Three planet gears, each 19.6 mm across and 10 wide with a 0.2 mm washer at either end, turn on 5 mm pins 14 mm off a robot joint's axis. The carrier supports the pins' rear ends and ties them to an output flange whose rear face is the datum. The pins reach 15.5 mm behind it and are pressed into the flange too. The flange sends three M4 screws 7 mm into this part, on a 29 mm circle midway between the pins. One 40 × 50 × 6 bearing sits on the flange just ahead of the datum; a second belongs on the carrier, from 10.5 to 16.5 mm. Both inner rings need a stop. A ring gear of 45 mm bore surrounds it, an 11.1 mm sun turns in the middle, and the next stage starts at 17.5 mm. Peak output is 55.9 N m. Build rate: 1,500 joints a year.

Between planets this close there is room only for slim posts, about 3.5 mm wide at the inside and 9.5 at the screws, so the carrier is heat-treated 42CrMo4. It is turned, then pockets and holes are milled in one holding. Pockets of 10.5 mm radius clear the planets by 0.7 mm. Their 10.5 mm depth holds gear and washers with 0.1 mm to spare. The posts measure 42 mm over their outside, which gives both 40 mm inner rings a 1 mm shoulder and stays 1.5 mm off the ring gear. An undercut lets the rear bearing seat squarely. Each pin stops on the floor of a 4.98 mm seat, 5 deep, with a 2 mm vent so that trapped air cannot hold it off. The seats are trued before reaming, to 0.015 mm in position, since the same pins must also enter the flange. A 17 mm bore passes the sun.

CAD program (build123d, mm):

```python
"""Output carrier."""

from math import cos, floor, radians, sin, tan
from typing import NamedTuple
from build123d import *

EDGE = 0.3  # lead-in and edge chamfer
PRESS = 0.02  # interference of the h6 planet pins
BEARING_GRIP = 0.004  # k5 journals: inside the thin bearings' radial clearance
PITCH = {2: 0.4, 2.5: 0.45, 3: 0.5, 4: 0.7}  # ISO metric coarse
MOUTH = 0.2  # countersink at tapped and reamed holes
DRILL_POINT = 118
SEAT_RUN_OUT = 0.5  # a reamer stops so far over a flat floor; the pin's chamfer enters the step


class Bearing(NamedTuple):
    bore: float
    outside: float
    width: float


OUTPUT_BEARING = Bearing(40, 50, 6)  # 6708-2RS; C3, as the aluminium flange grows in it when warm
OUTPUT_NEEDLES = Bearing(5, 8, 10)  # K5x8x10
SHIM_T = 0.2  # DIN 988 thrust washers
PLANET_FLOAT = 0.1
PLANETS = 3
FLANGE_D, FLANGE_L = OUTPUT_BEARING.bore, 9.5
OUTPUT_PIN_R, OUTPUT_PIN_L, OUTPUT_PIN_OUT = 14, 28, 3
FLANGE_SCREW = 4
FLANGE_SCREW_R = 14.5
POST_ANGLE = 180 / PLANETS
OUTPUT_POST_L = OUTPUT_NEEDLES.width + 2 * SHIM_T + PLANET_FLOAT
REAR_BEARING_AT = FLANGE_L + OUTPUT_POST_L
OUTPUT_POST_D, OUTPUT_CARRIER_BORE, OUTPUT_POCKET_R, OUTPUT_POST_TAP_DEPTH = 42, 17, 10.5, 9
UNDERCUT_D, UNDERCUT_W, OUTPUT_VENT_D = 39.6, 0.7, 2


def polar(r, angle):
    return r * cos(radians(angle)), r * sin(radians(angle))


def spaced(count, first=0):
    return [first + k * 360 / count for k in range(count)]


def half_section(outside, inside):
    """The (radius, z) points round a turned shape, with its chamfers cut."""
    corners = outside + inside[::-1]
    points = []
    for k, (d, z, *chamfer_size) in enumerate(corners):
        here = Vector(d / 2, z)
        for d2, z2, *_ in (corners[k - 1], corners[(k + 1) % len(corners)]) if chamfer_size else ():
            points.append(tuple(here + (Vector(d2 / 2, z2) - here).normalized() * chamfer_size[0])[:2])
        if not chamfer_size:
            points.append((d / 2, z))
    return points


def section(outside, inside):
    with BuildSketch(Plane.XZ) as sketch:
        with BuildLine():
            Polyline(*half_section(outside, inside), close=True)
        make_face()
    return sketch.sketch


def tap_drill(thread, depth):
    """Diameter and full-size depth of the hole under a blind thread."""
    return thread - PITCH[thread], depth + 2 * PITCH[thread]


def drill_tip(d):
    return d / 2 / tan(radians(DRILL_POINT / 2))


def bored(d, depth, core=None):
    """The room of a countersunk hole from z = 0 toward +z; core is the drilled hole that goes on under it."""
    corners = [(d + 2 * MOUTH, 0), (d, MOUTH), (d, depth)]
    end = depth
    if core:
        corners += [(core[0], depth), core]
        end = core[1] + drill_tip(core[0])
    with BuildPart() as hole:
        revolve(section(corners, [(0, 0), (0, end)]), axis=Axis.Z)
    return hole.part


def seat_drill(d):
    return floor(10 * d - 0.5) / 10


def pin_seat(d, depth):
    """The room of a reamed hole with a flat floor, on which a pin stops."""
    with BuildPart() as hole:
        add(bored(d, depth - SEAT_RUN_OUT))
        Cylinder(seat_drill(d) / 2, depth, align=(Align.CENTER, Align.CENTER, Align.MIN))
    return hole.part


def tapped(thread, depth):
    return bored(thread, depth, tap_drill(thread, depth))


def holes_at(radius, angles, z=0, from_rear=False):
    return Locations(*[Location((*polar(radius, a), z), (180 * from_rear, 0, 0)) for a in angles])


PLANET_ANGLES, POST_ANGLES = spaced(PLANETS), spaced(PLANETS, POST_ANGLE)
OUTPUT_PIN_HOLE = OUTPUT_NEEDLES.bore - PRESS
OUTPUT_CARRIER_L = OUTPUT_POST_L + OUTPUT_BEARING.width
OUTPUT_PIN_DEPTH = OUTPUT_PIN_L - OUTPUT_PIN_OUT - REAR_BEARING_AT
OUTPUT_CARRIER = (
    [(OUTPUT_POST_D, 0, 0.2), (OUTPUT_POST_D, OUTPUT_POST_L), (FLANGE_D + BEARING_GRIP, OUTPUT_POST_L), (FLANGE_D + BEARING_GRIP, OUTPUT_CARRIER_L, EDGE)],
    [(OUTPUT_CARRIER_BORE, 0, EDGE), (OUTPUT_CARRIER_BORE, OUTPUT_CARRIER_L, 0.5)],
)

with BuildPart() as carrier:
    revolve(section(*OUTPUT_CARRIER), axis=Axis.Z)
    with BuildSketch(Plane.XY.offset(OUTPUT_POST_L)):
        Circle(OUTPUT_POST_D / 2)
        Circle(UNDERCUT_D / 2, mode=Mode.SUBTRACT)
    extrude(amount=UNDERCUT_W, mode=Mode.SUBTRACT)
    with BuildSketch(), PolarLocations(OUTPUT_PIN_R, PLANETS):
        Circle(OUTPUT_POCKET_R)
    extrude(amount=OUTPUT_POST_L, mode=Mode.SUBTRACT)
    with holes_at(OUTPUT_PIN_R, PLANET_ANGLES, OUTPUT_POST_L):
        add(pin_seat(OUTPUT_PIN_HOLE, OUTPUT_PIN_DEPTH), mode=Mode.SUBTRACT)
        Hole(OUTPUT_VENT_D / 2)
    with holes_at(FLANGE_SCREW_R, POST_ANGLES):
        add(tapped(FLANGE_SCREW, OUTPUT_POST_TAP_DEPTH), mode=Mode.SUBTRACT)

result = carrier.part
```
